The rod carries an air cylinder's thrust from piston to tool plate. Take z = 0 at the plate's back face, z rearwards.

At the front an M10 screw comes through 5.5 mm of plate and washer and reaches z = 19.5; its preload is 16 kN. At the rear the piston, 13 mm thick with a 10.5 mm hole, has its front face at z = 76.5, and a nut 10 mm high clamps it. Nothing may pass z = 101.

The rod runs in a 16 mm bush and lip seal. The seal's wiper comes as near as z = 7.1, and is pushed on over the front end at assembly. The rod must be held by a spanner between plate and cylinder.

Loads: 3.1 kN steady; 7.5 kN to and fro at each stroke end; 9 N m of bending at the bush. Air may be moist, 0 to 80 °C. We build 2,000 a year.

Moist air and a running seal call for stainless steel; 303 turns well, and the running face is then ground. Bending at the bush is light: 9,000 / 400 = 23 MPa.

The front seat is what loads the steel. Screw and blow together press 23.5 kN on 64 mm², or 367 MPa, so the bar must be cold-drawn to a proof stress of 380 MPa. The hole is plain for 8 mm ahead of the thread, which lets the screw stretch over 13.5 mm and keep its preload.

A neck of 14.5 mm and a 20 degree cone lead the seal on. The cone ends at z = 6.8, so the wiper never runs on it. Flats 13 mm across and 6 long take the spanner.

Behind the shoulder a plain pin of 10.47 mm centres the piston, followed by an M10 × 1.25 stud. Its thread runs out inside the piston without a relief groove, which would notch the stud. The end lies at z = 100.5.

The model, in FreeCAD:

```python
"""Piston rod. The front end is z = 0; the cone behind the neck leads the rod seal on."""

import math
import FreeCAD as App
import Part
from FreeCAD import Vector

BODY_L = 99
GAP_IN = 8.5  # plate to front cap when retracted
EDGE_BREAK = 0.3
LEAD_IN, END_CHAMFER = 0.5, 1
SEAL_LEAD_ANGLE = 20  # of the cone that leads the seal onto the rod
CAP_T = 14
SPIGOT_L = 3.5
DISH_L = 1
CAP_TOP = CAP_T + SPIGOT_L
CAP_FLOOR = CAP_TOP - DISH_L
DRILL_POINT = 140
BUMPER_T = 4
BUMPER_SEAT_L = 2.5
BUMPER_PROUD = BUMPER_T - BUMPER_SEAT_L
CENTRE_SCREW = 10
HALF_T = 6.5
PISTON_HOLE_D = 10.5
ROD_D = 16
FIT_F8 = 0.03
NECK_D, NECK_L, NECK_BREAK = 14.5, 4.8, 0.2
CONE_L = (ROD_D - FIT_F8 - NECK_D) / 2 / math.tan(math.radians(SEAL_LEAD_ANGLE))
ROD_FLATS, ROD_FLATS_L = 13, 6  # their whole length stands clear of the plate, for a spanner
STRETCH_D, STRETCH_L = 10.2, 8  # plain ahead of the thread, so that the centre screw stretches over 13.5 and keeps its preload
ROD_THREAD_L, ROD_DRILL, ROD_DRILL_L = 22, 8.5, 27
NUT_THREAD = 10
PIN_D, PIN_L, PIN_ROOT_R = PISTON_HOLE_D - FIT_F8, 10.5, 0.4  # carries the piston
STUD_L = 13.5
PISTON_IN = BODY_L - CAP_FLOOR - BUMPER_PROUD - HALF_T  # piston's middle behind the front face, retracted
ROD_L = GAP_IN + PISTON_IN - HALF_T  # front end to shoulder


def tan(degrees):
    return math.tan(math.radians(degrees))


def turned(*points):
    """A solid from (diameter, z) points, revolved about Z."""
    corners = [Vector(d / 2, 0, z) for d, z in points]
    section = Part.Face(Part.makePolygon(corners + corners[:1]))
    return section.revolve(Vector(0, 0, 0), Vector(0, 0, 1), 360)


def mouths(part, z, *diameters):
    """The round edges of these diameters on the face at z."""
    return [e for e in part.Edges
            if isinstance(e.Curve, Part.Circle) and e.isClosed()
            and abs(e.Curve.Center.z - z) < 0.01
            and any(abs(2 * e.Curve.Radius - d) < 0.01 for d in diameters)]


def blind_thread(d, thread_l, core, core_l, lead=EDGE_BREAK):
    """The room of a blind tapped hole along +Z, with its chamfer and the core drill's point."""
    point = core / 2 / tan(DRILL_POINT / 2)
    return turned((0, 0), (d + 2 * lead, 0), (d, lead), (d, thread_l), (core, thread_l), (core, core_l), (0, core_l + point))


def spanner_flats(across, length):
    """What the cutter takes from both sides of a rod's front end."""
    return [Part.makeBox(across, across, length, Vector(x, -across / 2, 0))
            for x in (-1.5 * across, across / 2)]


pin_end = ROD_L + PIN_L
rod_end = pin_end + STUD_L
rod = turned((0, 0), (NECK_D - 2 * NECK_BREAK, 0), (NECK_D, NECK_BREAK), (NECK_D, NECK_L),
             (ROD_D - FIT_F8, NECK_L + CONE_L), (ROD_D - FIT_F8, ROD_L),
             (PIN_D, ROD_L), (PIN_D, pin_end - LEAD_IN), (NUT_THREAD, pin_end),
             (NUT_THREAD, rod_end - END_CHAMFER), (NUT_THREAD - 2 * END_CHAMFER, rod_end), (0, rod_end))
rod = rod.makeFillet(PIN_ROOT_R, mouths(rod, ROD_L, PIN_D))
rod = rod.cut(blind_thread(CENTRE_SCREW, ROD_THREAD_L, ROD_DRILL, ROD_DRILL_L))
rod = rod.cut(Part.makeCylinder(STRETCH_D / 2, STRETCH_L))
for flat in spanner_flats(ROD_FLATS, ROD_FLATS_L):
    rod = rod.cut(flat)

result = rod.removeSplitter()
Part.show(result)
```
